- Pivot pin that joins a small air cylinder's rod end to two fixed lugs, so that a gripper head can lean by ±10°.
- Rod end: ball 21 wide, 16 bore.
- Lugs: 7.94 thick, 21.6 apart inside, with reamed 16 holes; the ball sits centred between them.
- Load: pull and push across the pin, up to 4.0 kN at 8 bar, with small rocking movements.
- The pin must not creep out sideways, and it must come out for service from either side. There is free space of 40 beyond each lug.
- Workshop air, little or no lubrication.
- 40 a year.

The pin rocks under load with hardly any grease, so its skin matters more than its strength. I take hardened, ground shafting, turned to length. It is sold at 16 h6, so it is also ground down by 0.05 on the diameter, which hardly thins the hard skin. At 15.95 across it slides into the 16 holes with 0.05 of play.

Bending is mild: half of 4.0 kN at about 9.5 mm gives 19 N·m, or 48 MPa.

The length is 37.5, level with the outsides of both lugs (21.6 + 2 × 7.94). Each end is tapped M8, 12 deep, for a screw with a large washer that bears on the lug. That keeps the pin in with no head or groove, and either end can be undone. The drilled holes stop about 6 mm short of each other, so the middle stays solid under the ball. A 1 mm chamfer at both ends helps it into the lugs.

The part in CadQuery (millimetres):

```python
"""Trim pin."""

import cadquery as cq

T8 = 7.94
G18, G14, G38, G12 = 9.73, 13.16, 16.66, 20.96  # pipe threads to ISO 228
PITCH = {4: 0.7, 5: 0.8, 6: 1, 8: 1.25, 10: 1.5, 12: 1.75, 16: 2, 20: 1.5, 22: 1.5, 24: 2, 36: 1.5, 40: 1.5, G18: 0.907, G14: 1.337, G38: 1.337, G12: 1.814}
SMALL_PIN_D = 16
PIN_PLAY = 0.05
SPACER_PLAY = 0.3
ROD_END_16 = (16, 16, 21, 15, 38, 64, 28, 22, 28.6)
TILT_LUG_X = ROD_END_16[2] / 2 + SPACER_PLAY
TRIM_PIN = (SMALL_PIN_D, 2 * (TILT_LUG_X + T8), 8, 12)


def blind_thread(body, face, d, depth):
    """A tapped blind hole into the middle of an end face, drilled three pitches deeper."""
    drill = round(d - PITCH[d] + 0.001, 1)
    return (
        body.faces(face)
        .workplane(origin=(0, 0, 0))
        .cboreHole(drill, d, depth, depth + 3 * PITCH[d])
    )


def pin(d, length, thread, depth):
    """A pivot pin, tapped at both ends for its washers' screws."""
    body = (
        cq.Workplane("XY")
        .circle((d - PIN_PLAY) / 2)
        .extrude(length / 2, both=True)
        .faces("|Z")
        .edges()
        .chamfer(1)
    )
    for face in (">Z", "<Z"):
        body = blind_thread(body, face, thread, depth)
    return body


result = pin(*TRIM_PIN)
```
